Each of the four fixed fins on an underwater vehicle is a flat 4 mm plate. It needs a base that joins it to the curved tail. Positions are (station aft of the fin's front end, radius from the hull's axis), in mm.

- The tail's radius is 118 at station 0, 98 at 55 and 32 at 179; the last part is a straight 29° cone.
- The fin's exposed lower edge runs from (0, 146) to (179, 82). A tongue 13 mm deep continues below it from station 9.3 to 144.7, with 3.4 mm holes at stations 19 and 99, halfway down.
- A rib on the tail runs from station 33 to 133, its top 13.5 mm below the fin's edge. It is 4 mm thick at the top and widens by 0.08 mm a side for each mm down. A 3.4 mm hole crosses it at (55, 106).
- Cross-flow puts 15 N on the fin, 50 mm above its edge.
- Fins must be replaceable. 120 bases a year, for sea water.

The underside has to match a tail that curves both ways, and the inside needs a tapered pocket under a narrow slot. I print that in PA12 by powder sintering, where neither costs extra, and paint it.

The base is 14 mm thick and bevels to 6 mm at its edges. A 4.4 mm slot takes the tongue and leaves walls of 4.8 mm. The fin's 15 N makes about 0.95 N m at the tongue's lower edge. One wall, 136 mm long, sees under 2 MPa from that.

The slot runs right through to the tail. Below the tongue it widens to fit the tail's rib with 0.25 mm of play, so the rib takes the side load. Three M3 screws cross the base from one side into threaded inserts in the other. Two go through the tongue and one through the rib, so a bent fin comes out by two screws and the base stays on the tail.

The model, in CadQuery:

```python
"""Fin root. Stations in this program count from the vehicle's nose, which puts the fin's front end at 1467.
The finished part has y = 0 at that end, z = 0 on the hull's axis, and x across the fin."""

import math
import cadquery as cq

HULL_R = 137.5
LENGTH = 1660
BAND_Y, BAND_W = (515, 790, 1065, 1290), 18
CLEAR = {3: 3.4, 4: 4.5, 5: 5.5, 6: 6.6, 8: 9}
SINK = {3: 6.8, 4: 9.1, 5: 11.3}  # ISO 10642 countersinks
TAIL_ANGLE = 29
TAIL_BLEND_R = 465
TIP_R = 24
FIN_T = 4
FIN_ROOT_T = 14
FIN_SEAM = ((1467, 146), (1646, 82))
FIN_HEEL = ((1440, 111), (1642, 20))
FIN_SLOT, FIN_RIB, FIN_TONGUE, RIB_TAPER = (1476, 1612), (1500, 1600), 13, 0.08
FIN_SCREW_Y, RIB_SCREW = (1486, 1566), (1522, 106)
FIN_Y, TAIL_Y = FIN_SEAM[0][0], BAND_Y[3] + BAND_W / 2


def seam_r(y):
    (y0, r0), (y1, r1) = FIN_SEAM
    return r0 + (r1 - r0) * (y - y0) / (y1 - y0)


def tail_body():
    """The tail as a solid round the y axis, with y from the vehicle's nose."""
    slope = math.radians(TAIL_ANGLE)
    start = LENGTH - (HULL_R - TIP_R) / math.tan(slope) - TAIL_BLEND_R * math.tan(slope / 2)
    blend_end = (HULL_R - TAIL_BLEND_R * (1 - math.cos(slope)), start + TAIL_BLEND_R * math.sin(slope))
    return (
        cq.Workplane("XY")
        .moveTo(0, TAIL_Y)
        .lineTo(HULL_R, TAIL_Y)
        .lineTo(HULL_R, start)
        .tangentArcPoint(blend_end, relative=False)
        .lineTo(TIP_R, LENGTH)
        .lineTo(0, LENGTH)
        .close()
        .revolve(360, (0, 0, 0), (0, 1, 0))
    )


def fin_rib(play=0):
    """The wedge on the tail cone that a fin's root sits on"""
    ends = []
    for y, way in zip(FIN_RIB, (-1, 1)):
        top, half, high = seam_r(y) - FIN_TONGUE - 0.5, FIN_T / 2 + play, 32
        points = [
            (-half, top + play),
            (-half - RIB_TAPER * high, top - high),
            (half + RIB_TAPER * high, top - high),
            (half, top + play),
        ]
        ends.append(cq.Wire.makePolygon([cq.Vector(x, y + way * play, z) for x, z in points], close=True))
    return cq.Workplane(obj=cq.Solid.makeLoft(ends, True))


FIN_SCREWS = [(y, seam_r(y) - FIN_TONGUE / 2) for y in FIN_SCREW_Y] + [RIB_SCREW]


def side(x, lead, trail, top):
    """The fin root's outline at one x."""
    front, back = FIN_SEAM[0][0] + lead, FIN_SEAM[1][0] - trail
    points = [
        (FIN_HEEL[0][0] + lead, FIN_HEEL[0][1] - top - lead / 3),
        (1530, 40),
        (FIN_HEEL[1][0] - trail, FIN_HEEL[1][1]),
        (back, seam_r(back) - top),
        (front, seam_r(front) - top),
    ]
    return cq.Wire.makePolygon([cq.Vector(x, y - FIN_Y, r) for y, r in points], close=True)


def make_fin_root():
    sections = [
        side(-FIN_ROOT_T / 2, 8, 20, 2),
        side(-FIN_T / 2 - 1, 0, 0, 0),
        side(FIN_T / 2 + 1, 0, 0, 0),
        side(FIN_ROOT_T / 2, 8, 20, 2),
    ]
    slot = cq.Workplane("XY", origin=(0, FIN_SLOT[0] - FIN_Y, 0)).box(
        FIN_T + 0.4, FIN_SLOT[1] - FIN_SLOT[0], 200, centered=(True, False, False)
    )
    bores = (
        cq.Workplane("YZ", origin=(-FIN_ROOT_T / 2, -FIN_Y, 0))
        .pushPoints(FIN_SCREWS)
        .circle(4 / 2)
        .extrude(5)
    )
    return (
        cq.Workplane(obj=cq.Solid.makeLoft(sections, True))
        .cut(tail_body().translate((0, -FIN_Y, 0)))
        .cut(slot)
        .cut(fin_rib(0.25).translate((0, -FIN_Y, 0)))
        .cut(bores)
        .copyWorkplane(cq.Workplane("YZ", origin=(FIN_ROOT_T / 2, -FIN_Y, 0)))
        .pushPoints(FIN_SCREWS)
        .cskHole(CLEAR[3], SINK[3], 90, depth=5)
    )


result = make_fin_root()
```
